Background: in a motion-capture glove, a pushrod turns a sensor's shaft through this arm, which lies on a plastic knob on the shaft. Datum: the shaft's axis and the knob's flat top, 10.5 mm across.

1. The knob has a central boss, 4.36 mm across and 2.5 mm high, and a peg, 1.46 mm across and 1.5 mm high, 4.1 mm off the axis.
2. A 2.2 x 6 screw with a 0.5 mm washer goes down into the boss, whose hole runs on into the knob, 4.5 mm deep in all, and needs at least 3.5 mm of thread there.
3. The pushrod's ball hangs under the arm, 10.4 mm from the axis and in line with the peg. It is 6 mm high with a 4.4 mm collar, and is held by an M2 x 14 screw and a 2.8 mm locknut.
4. Torque: 25 N mm, both ways.
5. Play between arm and knob: 1.5 degrees at most.
6. Yearly need: 5,000, without a mould.

Play decides how this arm is made. The outline is laser-cut from 4 mm acrylic, but a laser-cut hole tapers through the sheet, so all three holes are drilled. At 4.40 and 1.50 mm they leave 0.04 mm on boss and peg, and 0.08 / 4.1 is about 1.1 degrees. Drilling them from the knob's side puts their true ends where they fit.

The thickness suits both screws. The boss stays 1.5 mm below the top, so the washer clamps the arm and 4 mm of thread still holds. The M2 screw stands 1.2 mm out of its locknut.

The peg's hole is blind, 1.8 mm deep, and carries 25 / 4.1 = 6 N. Between it and the central hole 1.15 mm of acrylic remains.

A hub of 5.5 mm radius covers the knob's top, a tip of 3.5 mm radius backs the ball's collar, and straight tangents join the two.

The model, in build123d:

```python
"""Crank."""

from math import acos, atan2, cos, degrees, hypot, radians, sin
from build123d import *

SHEET = 4                       # all acrylic pieces: cast sheet, bought sorted to 3.7 to 4.3
M2_CLOSE = 2.1                  # for the ball's M2 screw
SPIGOT_HOLE = 4.4
PEG_HOLE = 1.5
PEG_H = 1.5
PEG_AT = 4.1
KEY_LEAD_IN = 0.3
CRANK_R, CRANK_HUB_R, CRANK_TIP_R = 10.4, 5.5, 3.5      # a little over 10, so that the stroke ends clear of both the knob and the dead centre
ABOVE = (Align.CENTER, Align.CENTER, Align.MIN)


def turned(point, angle):
    x, y, a = *point, radians(angle)
    return x * cos(a) - y * sin(a), x * sin(a) + y * cos(a)


def tangent(a, ra, b, rb):
    """The ends of the line that touches two circles, on the right of the way from a to b."""
    way = degrees(atan2(b[1] - a[1], b[0] - a[0]) - acos((ra - rb) / hypot(b[0] - a[0], b[1] - a[1])))
    return [(c[0] + turned((r, 0), way)[0], c[1] + turned((r, 0), way)[1]) for c, r in ((a, ra), (b, rb))]


side = tangent((0, 0), CRANK_HUB_R, (CRANK_R, 0), CRANK_TIP_R)
with BuildPart() as crank:
    with BuildSketch():
        Polygon(*side, *[(x, -y) for x, y in side[::-1]], align=None)
        Circle(CRANK_HUB_R)
        with Locations((CRANK_R, 0)):
            Circle(CRANK_TIP_R)
    extrude(amount=SHEET)
    Hole(SPIGOT_HOLE / 2)
    with Locations((CRANK_R, 0)):
        Hole(M2_CLOSE / 2)
    with Locations((PEG_AT, 0)):  # blind, from below
        Cylinder(PEG_HOLE / 2, PEG_H + KEY_LEAD_IN, align=ABOVE, mode=Mode.SUBTRACT)

result = crank.part
```
